Each robot has four brush halves, and every half needs a shaft that joins it to its wheel or pinion: 120,000 a year. Datum is the inner bearing's flange face, with outward positive. The outer bearing's flange face is at 27 mm, and both bearings have an 8 mm bore. The brush core has a D-shaped seat from -28 to -4 mm, the driving hub one from 27.2 to 42 mm; both are 8.1 mm round and take a flat 7 mm across. An M4 screw holds the hub on from outside.

At worst a track pulls with 100 N at 48 mm while 0.5 N m passes through. The shaft must not creep outward. It runs wet in plain polymer bearings, in chlorinated water with sand.

Sand and chlorine call for stainless 316. At this number a headed collar beats turning it from thicker bar. The end is then tapped, the flats milled, and both journals ground in one set-up so that they run true to each other.

The shaft is 70 mm long and 7.88 mm across, which leaves 0.12 mm in the bearings. The collar is 11 mm across and 2.8 mm thick. It sits 0.2 mm from the inner flange and stops outward travel; the hub stops the other way.

The worst section is at the start of the outer flat, where 100 N x 21 mm on a D of about 40 mm³ gives 53 MPa, far below the steel's yield. The inner flat is 24.5 mm long and the outer 15 mm, so each covers its seat. The M4 thread is 9 mm deep.

The part in build123d (millimetres):

```python
"""Brush shaft. z runs outward from its inner end, which lies at -28 mm from the datum; SHAFT_X and COLLAR_X count from the robot's middle."""

import math
from build123d import *

DRAFT = 0.6
UP = (0, 0, 1)
DOWN = (0, 0, -1)
RIGHT = (1, 0, 0)
BACK = (0, 1, 0)
SHAFT_D = 8
SHAFT_FLAT = 7
SHAFT_PLAY = 0.12
SHAFT_X = 76.5
SHAFT_L = 70
SEAT_L = 24
OUTER_FLAT = 15
COLLAR_D, COLLAR_X, COLLAR_L, SHAFT_TAP = 11, 101.5, 2.8, 9


def lean(length, angle=DRAFT):
    return length * math.tan(math.radians(angle))


def facing(at, way):
    return Plane(origin=at, x_dir=BACK if abs(way[0]) == 1 else RIGHT, z_dir=way)


def peg(at, d, length, way=UP, draft=DRAFT):
    """A round boss or core pin, d across at its start, that narrows along way."""
    if not draft:
        return Solid.make_cylinder(d / 2, length, facing(at, way))
    return Solid.make_cone(d / 2, d / 2 - lean(length, draft), length, facing(at, way))


def pad(at, w, h, length, way=UP, r=0, draft=DRAFT):
    """A rectangular boss, rib or pocket, w by h at its start, that narrows along way."""
    with BuildPart() as block:
        with BuildSketch(facing(at, way)):
            RectangleRounded(w, h, r) if r else Rectangle(w, h)
        extrude(amount=length, taper=draft)
    return block.part


def brush_shaft_outline():
    """Half the section of the brush shaft, as (r, z)."""
    r, collar = (SHAFT_D - SHAFT_PLAY) / 2, COLLAR_X - SHAFT_X
    return [(0, 0), (r - 0.5, 0), (r, 0.5), (r, collar), (COLLAR_D / 2 - 0.3, collar), (COLLAR_D / 2, collar + 0.3), (COLLAR_D / 2, collar + COLLAR_L - 0.3), (COLLAR_D / 2 - 0.3, collar + COLLAR_L), (r, collar + COLLAR_L), (r, SHAFT_L - 0.5), (r - 0.5, SHAFT_L), (0, SHAFT_L)]


flat = SHAFT_FLAT - (SHAFT_D + SHAFT_PLAY) / 2
with BuildPart() as shaft:
    with BuildSketch(Plane.XZ):
        Polygon(*brush_shaft_outline(), align=None)
    revolve(axis=Axis.Z)
    add([pad((flat + 2, 0, 0), 4, SHAFT_D, SEAT_L + 0.5, draft=0), pad((flat + 2, 0, SHAFT_L), 4, SHAFT_D, OUTER_FLAT, DOWN, draft=0)], mode=Mode.SUBTRACT)
    add([peg((0, 0, SHAFT_L), 4, SHAFT_TAP, DOWN, 0), peg((0, 0, SHAFT_L), 3.3, SHAFT_TAP + 3, DOWN, 0)], mode=Mode.SUBTRACT)  # M4

result = shaft.part
```
